Upper shell of a 165 g folding quadcopter, closing the hull over its boards. Datum: centre plane, y aft, z from the floor.

- Hull seam: z 22 ahead of y -24, rising to z 32 at y 18; half width 24.
- Arm pivots: (±46, -51.5) and (±48.3, 54.3), on outriggers swept 30° forward and 40° aft. Above the local seam, arm roots (radius 8.8) reach 5.75 and the hull's 6 mm posts reach 7. Each post takes a 1.7 x 5 screw.
- Arms stop at 77° and 185° from the outrigger in front, 38° and 168° behind.
- 23.2 mm inboard of each pivot, 8° off the outrigger's line toward the hull's nearer end, another such screw comes up from the hull. A 6 mm wide leaf spring mounts there and reaches to the arm's root.
- Power switch: key top at (0, -31.5, 36.5), worked from outside.
- Nose: 33 x 4 mm light strip at z 28.9, lit from behind by two lamps at x ±11. The camera's 3 mm trunnions, at y -60.5, z 18.8 and out to x ±10, lie in hull slots open at the top and must stay down. Its 15.6 mm lens ring tilts between straight down and 7° below level, where this shell's brow stops it.

Each arm lifts 0.6 N, up to 46 mm out. Outdoor use; 150,000 a year.

The shell has to be light, carry four pivots and press a switch, so I make it one ABS moulding with a 1.35 mm skin. The tool parts along the stepped seam, and one slide forms the brow with the light strip's pocket.

Each outrigger is a hollow upper leaf. A boss comes down to 5.95 mm above the seam, 0.2 mm over the arm root. Its socket bottoms on the post at 7 mm, so the screw, in a 4.2 mm recess, clamps the post and leaves the arm free. The ends of the openings in the side walls are the arm's stops.

The inboard screw bites into a 3.7 mm boss, which also carries the spring. Two guides leave the leaf 0.1 mm a side, so it can't swing off the arm's notches.

The power button is a tongue in a 1 mm keyhole slot. Its neck is thinned to 1 mm so that it bends, and a finger under it ends 0.3 mm above the switch. Two more fingers keep the camera's trunnions down.

CAD program (CadQuery, mm):

```python
"""Top cover."""

import math
import cadquery as cq

SKIN = 1.35
DRAFT = 1.0                      # outer walls
RIB_DRAFT = 0.6                  # ribs, bosses, slides
SCREW_LENGTH = 5
PILOT_D = 1.3
CLEAR_D = 2.1
BOSS_D = 3.7
SEAM = 22                        # between hull and top cover, at the nose
RISE = 10                        # the rear seam, outriggers and arms lie this much higher
RAMP = (-24, 18)                 # the seam climbs between these
NOSE = -69.5
CHIN = -67.3
BROW = 25.8                      # underside of the nose's overhang
PLAN = [(18.3, NOSE), (20.3, -58), (22.3, -46), (23.5, -30), (23.8, -10), (23.5, 10),
        (22.8, 25), (21.5, 38), (19.5, 46), (15.5, 54), (8.5, 58.4), (0, 59.7)]
ROOF = [(-72, 16.8, 31, 0.3, 21, 28.2, 0.1), (-61, 17.9, 36, 0.9, 22.3, 29.6, 0.3), (-50, 18.3, 39.4, 1.4, 24, 30.2, 0.6),
        (-39, 18.3, 41.6, 1.8, 25, 32.6, 0.6), (-28, 18.2, 43.1, 1.9, 25.5, 34.8, 0.5), (-17, 18, 44.4, 1.8, 25.8, 36.6, 0.3),
        (-6, 17.7, 45.7, 1.7, 25.8, 38.2, 0.2), (5, 17.3, 46.9, 1.6, 25.8, 39.5, 0.2), (16, 16.9, 48, 1.5, 25.5, 40.6, 0.2),
        (27, 16.2, 48.9, 1.3, 25, 41.6, 0.2), (38, 14.6, 49.3, 1.1, 24, 42, 0.2), (50, 12, 49, 0.8, 22.5, 41.6, 0.2),
        (62, 9, 47.8, 0.5, 20, 40.6, 0.2)]
STRIP_W, STRIP_Z, STRIP_H, STRIP_SEAT = 33.2, 28.9, 4.2, -68.1      # light strip's pocket in the brow
NOSE_LAMP_X, NOSE_WINDOW = 11, (9, 3)
BUTTON_Y, BUTTON_D, BUTTON_ROOT, BUTTON_NECK, BUTTON_TOP = -31.5, 8.2, -24, 4.2, 44.6
SLIT = 1
CHEEK_SLIT_Y = -65.2
ARCH_TOP, ARCH_R = 23.4, 2.2                         # rounded top of the camera's opening
FORK_R, FORK_TOP, FORK_CHAMFER = 9, 9.5, 1.7
SLOT_TOP = 6
POST_D, POST_TOP, POST_SHOULDER_D = 6, 7, 9
RECESS_D, RECESS_FLOOR = 4.2, 8
TIE_R, DETENT_ANGLE = 23.2, 8    # screw that ties the shells in each outrigger; its boss carries the detent's leaf
LEAF_W = 6
LEAF_PLAY = 0.1                  # on each side of the leaf, which rises and drops between two guides


class Station:
    def __init__(self, name, x, y, z, inward, folded, opened, reach, stretch, hand):
        self.name = name
        self.x, self.y, self.z = x, y, z
        self.inward, self.folded, self.opened = inward, folded, opened
        self.reach, self.stretch, self.hand = reach, stretch, hand


FRONT_PIVOT, FRONT_SWEEP, FRONT_FOLD = (46, -51.5), 30, (77, 185, 36, 0)
REAR_PIVOT, REAR_SWEEP, REAR_FOLD = (48.3, 54.3), 40, (38, 168, 44.5, 3.5)
STATIONS = [Station("front left", *FRONT_PIVOT, SEAM, 180 - FRONT_SWEEP, *FRONT_FOLD, 1),
            Station("front right", -FRONT_PIVOT[0], FRONT_PIVOT[1], SEAM, FRONT_SWEEP, *FRONT_FOLD, -1),
            Station("rear left", *REAR_PIVOT, SEAM + RISE, 180 + REAR_SWEEP, *REAR_FOLD, -1),
            Station("rear right", -REAR_PIVOT[0], REAR_PIVOT[1], SEAM + RISE, -REAR_SWEEP, *REAR_FOLD, 1)]
ARM_LENGTH = 42.5
ARM_TOP = 5.8
LUG = (-6.7, -9.7)               # corner of the open stop
FLANK_ROOT, FLANK_POD = 5.8, 6.9
MODULE = 0.3
GEAR_TEETH = 75
PINION_TEETH = 12
MOTOR_X = ARM_LENGTH - MODULE * (GEAR_TEETH + PINION_TEETH) / 2
TILT_AT = (0, -60.5, 18.8)
TRUNNION_D = 3
WELL_HALF = 8.35
FLIGHT_BOARD, FLIGHT_AT = (32, 62, 1), (0, -6, 33)
SWITCH_H = 1.9
KEY_H = 0.6
KEY_GAP = 0.3
BUTTON_HINGE = 0.95


def tan(degrees):
    return math.tan(math.radians(degrees))


def polar(r, degrees):
    return r * math.cos(math.radians(degrees)), r * math.sin(math.radians(degrees))


TIE_AT = polar(TIE_R, DETENT_ANGLE)


def group(solids):
    return cq.Workplane("XY").newObject(solids)


def outline(points, z=0):
    return cq.Wire.makePolygon([cq.Vector(x, y, z) for x, y in points], close=True)


def corners(x0, x1, y0, y1):
    return [(x0, y0), (x1, y0), (x1, y1), (x0, y1)]


def block(x0, x1, y0, y1, z0, z1):
    return cq.Solid.makeBox(x1 - x0, y1 - y0, z1 - z0, cq.Vector(x0, y0, z0))


def shrunk(points, by):
    """A polygon with every side moved inward."""
    turn = math.copysign(1, sum(a[0] * b[1] - a[1] * b[0] for a, b in zip(points, points[1:] + points[:1])))
    moved = []
    for k, p in enumerate(points):
        before, here, after = (cq.Vector(*q) for q in (points[k - 1], p, points[(k + 1) % len(points)]))
        a, b = (here - before).normalized(), (after - here).normalized()
        mitre = (a + b) * (by * turn / (1 + a.dot(b)))
        moved.append((p[0] - mitre.y, p[1] + mitre.x))
    return moved


def rib(points, root, tip, draft=RIB_DRAFT):
    """A polygon drawn at its root, drafted toward its tip."""
    far = shrunk(points, abs(tip - root) * tan(draft))
    return cq.Solid.makeLoft([outline(points, root), outline(far, tip)], True)


def boss(at, root, tip, d, draft=RIB_DRAFT):
    """A round boss, or the pin of a hole, with diameter d at its tip."""
    foot, way, height = cq.Vector(*at, root), cq.Vector(0, 0, math.copysign(1, tip - root)), abs(tip - root)
    if draft:
        return cq.Solid.makeCone(d / 2 + height * tan(draft), d / 2, height, foot, way)
    return cq.Solid.makeCylinder(d / 2, height, foot, way)


def pin(at, z0, z1, d):
    return boss(at, z0, z1, d, 0)


def handed(points, hand):
    return [(x, hand * y) for x, y in points]


def both_sides(solid):
    return [solid, solid.mirror("YZ")]


def fork_place(s):
    """The outrigger's frame: on the pivot, at the seam, +x toward the fuselage."""
    return cq.Location((s.x, s.y, s.z), (0, 0, 1), s.inward)


def detent_place(s):
    return fork_place(s) * cq.Location((0, 0, 0), (0, 0, 1), s.hand * DETENT_ANGLE)


def seam_height(y):
    return SEAM + RISE * min(max((y - RAMP[0]) / (RAMP[1] - RAMP[0]), 0), 1)


def below_seam():
    """All that lies below the seam."""
    far = SEAM - 80
    view = [(-120, far), (-120, SEAM), (RAMP[0], SEAM), (RAMP[1], SEAM + RISE), (120, SEAM + RISE), (120, far)]
    return cq.Workplane("YZ").polyline(view).close().extrude(90, both=True)


def plan_wire(z, inset, front):
    """The fuselage's outline at height z: widest at the seam, drafted away from it."""
    rows = PLAN + [(-x, y) for x, y in PLAN[-2::-1]]
    points = []
    for k, (x, y) in enumerate(rows):
        along = (cq.Vector(*rows[min(k + 1, len(rows) - 1)]) - cq.Vector(*rows[max(k - 1, 0)])).normalized()
        off = inset + (z - seam_height(y)) * tan(DRAFT)
        if y == NOSE:
            nose = front + (z - SEAM) * tan(DRAFT)
            points.append((x + (nose - y) * along.x / along.y - off / along.y, nose))
        else:
            points.append((x - off * along.y, y + off * along.x))
    run = [sum(math.dist(a, b) for a, b in zip(rows[:k], rows[1:k + 1])) for k in range(len(rows))]
    return cq.Workplane("XY", origin=(0, 0, z)).spline(points, parameters=run).close().val()


def roof_wire(row, inset):
    y, x, z, crown, x_out, z_out, bulge = row
    crease = cq.Vector(x - 0.4 * inset, z - 1.05 * inset)
    out = cq.Vector(x_out - 0.8 * inset, z_out - 0.7 * inset)
    along = (out - crease).normalized()
    middle = (crease + out) * 0.5 + cq.Vector(-along.y, along.x) * bulge
    right = lambda p: (p.x, p.y)
    left = lambda p: (-p.x, p.y)
    return (
        cq.Workplane("XZ", origin=(0, y, 0))
        .moveTo(30, 15)
        .lineTo(*right(out))
        .threePointArc(right(middle), right(crease))
        .threePointArc((0, crease.y + crown), left(crease))
        .threePointArc(left(middle), left(out))
        .lineTo(-30, 15)
        .close()
        .val()
    )


def fork_wire(z, r, reach):
    return (
        cq.Workplane("XY", origin=(0, 0, z))
        .moveTo(0, r)
        .threePointArc((-r, 0), (0, -r))
        .lineTo(reach, -r)
        .lineTo(reach, r)
        .close()
        .val()
    )


def outrigger(s, inset):
    """The upper half of an outrigger, or the room in it."""
    radius = lambda z: FORK_R - inset - z * tan(DRAFT)
    knee, top = FORK_TOP - FORK_CHAMFER - 0.4 * inset, FORK_TOP - inset
    levels = [(-1, radius(-1)), (knee, radius(knee)), (top, radius(knee) - (top - knee))]
    return cq.Solid.makeLoft([fork_wire(z, r, s.reach + inset) for z, r in levels], True).moved(fork_place(s))


def fork_slot(s):
    """The gap in which the arm swings; its two ends are the stops."""
    c, n = polar(1, s.folded)
    taper = (FLANK_POD - FLANK_ROOT) / (MOTOR_X + s.stretch)
    shut = (FLANK_ROOT + FORK_R * (c + taper * n)) / (n - taper * c) + 0.03
    c, n = polar(1, s.opened - 180)
    spread = lambda y: (-LUG[0] + y * n) / c + 0.15
    points = handed([(-12, -12), (shut, -12), (shut, -6), (spread(6), 6), (spread(12), 12), (-12, 12)], s.hand)
    return rib(points, 0, SLOT_TOP, 3).moved(fork_place(s))


def cover_body(inset):
    """The top cover as one solid; with an inset, the room in it."""
    front = CHIN + inset if inset else NOSE
    sides = cq.Solid.makeLoft([plan_wire(z, inset, front) for z in (SEAM - 3, 56)], True)
    roof = cq.Solid.makeLoft([roof_wire(row, inset) for row in ROOF])
    return cq.Workplane(obj=sides).intersect(roof).union(group([outrigger(s, inset) for s in STATIONS]))


def cheek_slits():
    return both_sides(rib(corners(16.5, 21, CHEEK_SLIT_Y - SLIT / 2, CHEEK_SLIT_Y + SLIT / 2), SEAM, SEAM + 3))


def camera_arch():
    opening = block(-WELL_HALF - 0.1, WELL_HALF + 0.1, NOSE - 1, CHIN + SKIN + 0.5, SEAM - 3, ARCH_TOP)
    return cq.Workplane(obj=opening).edges("|Y and >Z").fillet(ARCH_R)


cover = cover_body(0).cut(cover_body(SKIN))
cover = cover.cut(below_seam()).cut(group([fork_slot(s) for s in STATIONS]))

# brow, with the pocket of the light strip and two lamp windows
cover = cover.cut(block(-25, 25, NOSE - 1, CHIN, SEAM - 1, BROW)).cut(group(cheek_slits())).cut(camera_arch())
seat = cq.Workplane("XZ", origin=(0, STRIP_SEAT, STRIP_Z))
cover = cover.cut(seat.rect(STRIP_W, STRIP_H).extrude(3))
seat = cq.Workplane("XZ", origin=(0, STRIP_SEAT, STRIP_Z))
cover = cover.cut(seat.pushPoints([(NOSE_LAMP_X, 0), (-NOSE_LAMP_X, 0)]).rect(*NOSE_WINDOW).extrude(-3))

# power button: a tongue in a keyhole slot, and its moulded symbol
keyhole = (
    cq.Sketch()
    .circle(BUTTON_D / 2 + SLIT)
    .push([(0, (BUTTON_ROOT - BUTTON_Y) / 2)])
    .rect(BUTTON_NECK + 2 * SLIT, BUTTON_ROOT - BUTTON_Y)
    .reset()
    .circle(BUTTON_D / 2, mode="s")
    .push([(0, BUTTON_D / 2)])
    .rect(BUTTON_NECK, BUTTON_D, mode="s")
    .reset()
    .clean()
)
cover = cover.cut(cq.Workplane("XY", origin=(0, BUTTON_Y, BUTTON_TOP - 3)).placeSketch(keyhole).extrude(6))
symbol = (
    cq.Sketch()
    .circle(2.8)
    .circle(2.1, mode="s")
    .push([(0, 1.5)])
    .rect(2.6, 3, mode="s")
    .reset()
    .push([(0, 1.3)])
    .rect(0.7, 3.4)
    .reset()
)
tilted = cq.Location((0, BUTTON_Y, BUTTON_TOP - 0.3), (1, 0, 0), 7.5)
cover = cover.cut(group([cq.Solid.extrudeLinear(face.moved(tilted), cq.Vector(0, 0, 1)) for face in symbol.faces().vals()]))

# its neck is thinned from below, and a finger reaches down to the switch
neck = BUTTON_NECK / 2 + SLIT / 2
cover = cover.cut(cover_body(BUTTON_HINGE).intersect(
    block(-neck, neck, BUTTON_Y + BUTTON_D / 2 - 0.6, BUTTON_ROOT, BUTTON_TOP - 3, BUTTON_TOP + 3)))
cover = cover.union(boss((0, BUTTON_Y), BUTTON_TOP - 0.8, FLIGHT_AT[2] + FLIGHT_BOARD[2] + SWITCH_H + KEY_H + KEY_GAP, 2, DRAFT))

# fingers that close the trunnion seats, ending inside the top cover's wall
y, z = TILT_AT[1:]
under_roof = cover_body(SKIN / 2)
for finger in both_sides(rib(corners(WELL_HALF + 0.1, WELL_HALF + 2, y - 1.5, y + 1.5), 38, z + TRUNNION_D / 2 + 0.1)):
    cover = cover.union(under_roof.intersect(finger))

# in each outrigger: the pivot's socket, two guides of the detent's leaf, the boss of the tie screw
inside = FORK_TOP - SKIN / 2
guide = corners(FORK_R - 1, FORK_R + 2.5, LEAF_W / 2 + LEAF_PLAY, LEAF_W / 2 + LEAF_PLAY + 1)
bosses, holes = [], []
for s in STATIONS:
    place, tie = fork_place(s), (TIE_AT[0], s.hand * TIE_AT[1])
    bosses += [
        boss((0, 0), inside, ARM_TOP + 0.15, POST_SHOULDER_D - 0.4).moved(place),
        *[rib(handed(guide, side), inside, SLOT_TOP + 0.1).moved(detent_place(s)) for side in (1, -1)],
        boss(tie, inside, 0, BOSS_D).moved(place),
    ]
    holes += [hole.moved(place) for hole in (
        pin((0, 0), ARM_TOP, POST_TOP, POST_D + 0.1),
        pin((0, 0), POST_TOP, RECESS_FLOOR, CLEAR_D),
        boss((0, 0), FORK_TOP + 1, RECESS_FLOOR, RECESS_D, DRAFT),
        pin(tie, 0, SCREW_LENGTH, PILOT_D),
        boss(tie, SCREW_LENGTH, FORK_TOP - SKIN, PILOT_D - 0.2, DRAFT),
    )]
cover = cover.union(group(bosses)).cut(group(holes))

result = cover
```
